The hand holds a carrying case by a soft-edged cover on the underside of its handle bar. This part is the cover.

Heights are from the handle's pivot line.

- The bar's lower part is a spine 12 mm thick, with its underside at 33 mm and bottom corners of 5 mm radius.
- Above 50 mm the bar widens to 15 mm; the cover should end flush with it.
- Each side of the spine has a groove 0.8 mm deep, from 47.9 to 50 mm.
- Shoulders at either end leave 88 mm of length.
- The cover goes on from below, without tools or fasteners, and must not drop off.
- The underside must stay at least 26 mm above the pivot line, to leave room for fingers.
- The hand lifts with up to 150 N.
- Black, 60,000 a year.

The section is the same from end to end, so the cover is an extruded ABS channel, sawn to 87.5 mm. That leaves 0.5 mm between the shoulders and needs no mould.

Its wall is 1.5 mm on a 12 mm spine, which makes it 15 mm wide and flush with the bar above. The floor bears on the spine's underside, so lifting presses the cover on and the snaps carry nothing. The outer corners are rounded 6.5 mm for the fingers, and the underside is at 31.5 mm.

Along each top edge runs a barb 0.8 mm deep. Its upper face slopes, so it rides up the spine; its lower face is square and catches in the groove.

Going on, each wall spreads 0.8 mm. If only the 10 mm of straight wall below the barb bends, the strain is 1.5 × 1.5 × 0.8 / 10² = 1.8 %, which ABS should stand for a single fitting.

The part in CadQuery (millimetres):

```python
"""Grip."""

import cadquery as cq

BOW_X, BOW_H, BOW_CORNER = 70, 56, 26
SHOULDER_X, SHOULDER_Z = BOW_X - BOW_CORNER, BOW_H - BOW_CORNER
LEG = [(0, 18, 10, 2.5), (15, 20.5, 13.5, 4), (SHOULDER_Z, 23, 15, 5)]  # z, width, thickness, edge radius
GRIP_L = 2 * SHOULDER_X - 0.5
GRIP_TOP = 50
GRIP_WALL = 1.5
BARB = 0.8
BARB_H = 2

BAR_H, BAR_T, BAR_R = LEG[-1][1:]
SPINE_T = BAR_T - 2 * GRIP_WALL


def grip_block(inset):
    """A block up to the grip's top, with its lower long edges rounded."""
    z = BOW_H - BAR_H - GRIP_WALL + inset
    return (
        cq.Workplane("XY", origin=(0, 0, z))
        .box(GRIP_L, BAR_T - 2 * inset, GRIP_TOP - z, centered=(True, True, False))
        .faces("<Z")
        .edges("|X")
        .fillet(BAR_R + GRIP_WALL - inset)
    )


# A channel that snaps over the bow's spine
channel = grip_block(0).cut(grip_block(GRIP_WALL))

barb = (
    cq.Workplane("YZ", origin=(0, SPINE_T / 2, GRIP_TOP - BARB_H))
    .polyline([(0, 0), (0, BARB_H), (-BARB, BARB_H / 4), (-BARB, 0)])
    .close()
    .extrude(GRIP_L / 2, both=True)
)

result = channel.union(barb).union(barb.mirror("XZ"))
```
